On a pallet robot's nose, a plastic block with two charging contacts stands 6 mm out through a window in the steel skirt; this piece frames it. The block measures 124 x 44 mm with 4 mm corners, and the skirt's window, 132 x 46 mm, shows a gap round it. From the block's middle, M5 screws at 103 mm to each side and 14 mm up and down run through skirt and block into the chassis. The skirt is in two halves that meet at the middle. Chargers press on the contacts at up to 58 V and may arrive slightly off line. There is 35 mm of free height above the middle and 60 mm below; 200 a year.

A charger that arrives off line shouldn't catch on the block, so the frame is 6 mm thick and its face lies flush with the contacts. Its window is 125 x 45 mm, 0.5 mm clear of the block all round, and covers the wider gap in the skirt.

The outside is 236 x 54 mm. That takes in the four 5.5 mm screw holes and stays 8 mm below the limit above. As one piece, it also clamps both halves of the skirt and holds them in line.

It is cut from 6 mm acetal sheet and left uncoated, so chargers can scratch it without baring any metal. There are no bends or threads, so cutting finishes it. Outer corners are rounded to 3 mm, and the window's to 4.5 mm, to follow the block.

Coated aluminium would be a hazard here. The contacts are 118 mm long, so the frame starts only 3.5 mm past their ends, and where a coating was scratched, a charger that far off line could short its two poles through the metal. With acetal, the nearest metal on the face is the screws' heads, 39 mm past the contacts' ends. These heads press on plastic, so the screws are tightened to only 1.5 N m, and threadlocker holds them.

The part in CadQuery (millimetres):

```python
"""Charging plate, of acetal sheet: a metal one could short a charger's poles."""

import cadquery as cq

CHARGE_PLATE, CHARGE_BOSS = (236, 54, 6), (124, 44)
CHARGE_SCREWS = [(x, z) for x in (-103, 103) for z in (-14, 14)]
CLEAR = {3: 3.4, 4: 4.5, 5: 5.5, 6: 6.6, 8: 9}

opening = (
    cq.Workplane("XY")
    .rect(CHARGE_BOSS[0] + 1, CHARGE_BOSS[1] + 1)
    .extrude(CHARGE_PLATE[2])
    .edges("|Z")
    .fillet(4.5)
)

plate = (
    cq.Workplane("XY")
    .box(*CHARGE_PLATE, centered=(True, True, False))
    .edges("|Z")
    .fillet(3)
    .cut(opening)
)

screw_holes = (
    cq.Workplane("XY")
    .pushPoints(CHARGE_SCREWS)
    .circle(CLEAR[5] / 2)
    .extrude(CHARGE_PLATE[2])
)

result = plate.cut(screw_holes)
```
